Hardened curved rails carry a tilting table on 3 mm rollers. At each rail end the roller groove runs out into the open, and this part closes it.

- The rail is 8.5 mm square. Its end has an M3 x 0.5 thread, 5 mm deep, centred 4.25 mm behind the grooved face and level with the groove.
- The groove is a 90° vee, 1.37 mm deep and 2.7 mm wide at the face.
- A 1.2 mm thick cage runs midway in the 1.5 mm gap between two such faces and may come 0.8 mm out past the rail's end. It must not be touched.
- A roller may drift against this part at hand speed.
- It is removed with a plain screwdriver for service.
- The stage has eight rails and the yearly run is 500 stages, so 8,000 of these.

A wide head does the whole job. At 8 mm diameter it ends 0.25 mm behind the grooved face, so it covers nearly the full depth of the vee and a roller cannot pass. It also stays 0.4 mm clear of the cage.

The head is 2.5 mm thick with a slot 1 mm wide and 1 mm deep. The M3 shank is 3.5 mm long, so it seats on its head well before it reaches the bottom of the 5 mm thread. The load is only a drifting roller, and six pitches hold that.

Turning an 8 mm head down to a 3 mm shank would waste at least half of the bar. At 8,000 a year cold heading from stainless 304 wire is worth its dies: the shank is extruded, the head upset, the slot cut and the thread rolled. Small 0.3 mm chamfers start the thread and take the edge off the head.

The part in FreeCAD (millimetres):

```python
"""End screw."""

import FreeCAD as App
import Part
from FreeCAD import Vector

LEAD_IN = 0.3
END_HEAD_D = 8
END_HEAD_H = 2.5
END_L = 3.5
END_SLOT = 1


def turned(outline):
    """A solid of revolution about z from its (diameter, z) corners."""
    points = [Vector(d / 2, 0, z) for d, z in outline]
    profile = Part.Face(Part.makePolygon(points + points[:1]))
    return profile.revolve(Vector(0, 0, 0), Vector(0, 0, 1), 360)


def land(d, z0, z1, first=0, last=0):
    """Corners of one turned diameter from z0 up to z1, with a chamfer at either end."""
    corners = [(d - 2 * first, z0), (d, z0 + first), (d, z1 - last), (d - 2 * last, z1)]
    return list(dict.fromkeys(corners))


def solid(outline):
    return turned([(0, outline[0][1]), *outline, (0, outline[-1][1])])


screw = solid(land(3, -END_L, 0, LEAD_IN) + land(END_HEAD_D, 0, END_HEAD_H, 0, LEAD_IN))

# The slot runs out past the head at both ends and above
slot = Part.makeBox(
    END_HEAD_D + 2,
    END_SLOT,
    END_SLOT + 1,
    Vector(-END_HEAD_D / 2 - 1, -END_SLOT / 2, END_HEAD_H - END_SLOT),
)

result = screw.cut(slot)
Part.show(result)
```
